A small hinged cover on a servo drive needs something to pull it open by. Users should spot it at once on a black cover in a dim cabinet.

Take the centre of the tab's seat on the cover's front face as datum. The cover is 2.2 mm thick there and has two through holes of 1.7 mm, 3 mm to either side. Its lower edge runs 2.8 mm below the datum, with a finger recess 11.5 mm wide under it. Nothing may stick out behind the cover, as a panel lies 1.5 mm further back. Opening takes about 4 N outward. Indoor use, 20,000 a year.

To stand out on black, the tab is bright: moulded ABS, which takes chrome plating well.

It is 10.5 mm wide, a little less than the finger recess, and 4.4 mm high, so it ends 0.6 mm above the cover's edge. It stands 3 mm proud, enough for a fingertip from below. The sides lean 4 degrees for the mould, and the front edges are rounded by 0.5 mm.

Two 1.6 mm pegs place it and stop it turning. With 15 um of plating they still pass the 1.7 mm holes. They are 2 mm long and end 0.2 mm inside the cover's back. Glue holds the tab: 4 N over about 41 mm² of seat is 0.1 MPa on average.

The model, in FreeCAD:

```python
"""Pull tab."""

import math

import FreeCAD as App
import Part
from FreeCAD import Vector

LID_WALL = 2.2
TAB_SIZE = (10.5, 4.4, 3)
TAB_PEGS = (-3, 3)
TAB_PEG_D = 1.6


def rectangle(x0, x1, y0, y1, radius, z):
    """A closed wire at height z, with rounded corners."""
    r = radius
    up = Vector(0, 0, 1)

    def corner(x, y, start):
        circle = Part.Circle(Vector(x, y, z), up, r)
        return Part.ArcOfCircle(circle, math.radians(start), math.radians(start + 90)).toShape()

    return Part.Wire([
        Part.makeLine(Vector(x0 + r, y0, z), Vector(x1 - r, y0, z)),
        corner(x1 - r, y0 + r, 270),
        Part.makeLine(Vector(x1, y0 + r, z), Vector(x1, y1 - r, z)),
        corner(x1 - r, y1 - r, 0),
        Part.makeLine(Vector(x1 - r, y1, z), Vector(x0 + r, y1, z)),
        corner(x0 + r, y1 - r, 90),
        Part.makeLine(Vector(x0, y1 - r, z), Vector(x0, y0 + r, z)),
        corner(x0 + r, y0 + r, 180),
    ])


width, height, proud = TAB_SIZE
inset = proud * math.tan(math.radians(4))
bottom = rectangle(-width / 2, width / 2, -height / 2, height / 2, 0.9, 0)
top = rectangle(-width / 2 + inset, width / 2 - inset, -height / 2 + inset, height / 2 - inset, 0.9 - inset, proud)
tab = Part.makeLoft([bottom, top], True, True)
tab = tab.makeFillet(0.5, [e for e in tab.Edges if e.CenterOfMass.z > proud - 0.001])

peg_length = LID_WALL - 0.2
pegs = [Part.makeCylinder(TAB_PEG_D / 2, peg_length, Vector(x, 0, -peg_length)) for x in TAB_PEGS]

result = tab.multiFuse(pegs)
Part.show(result)
```
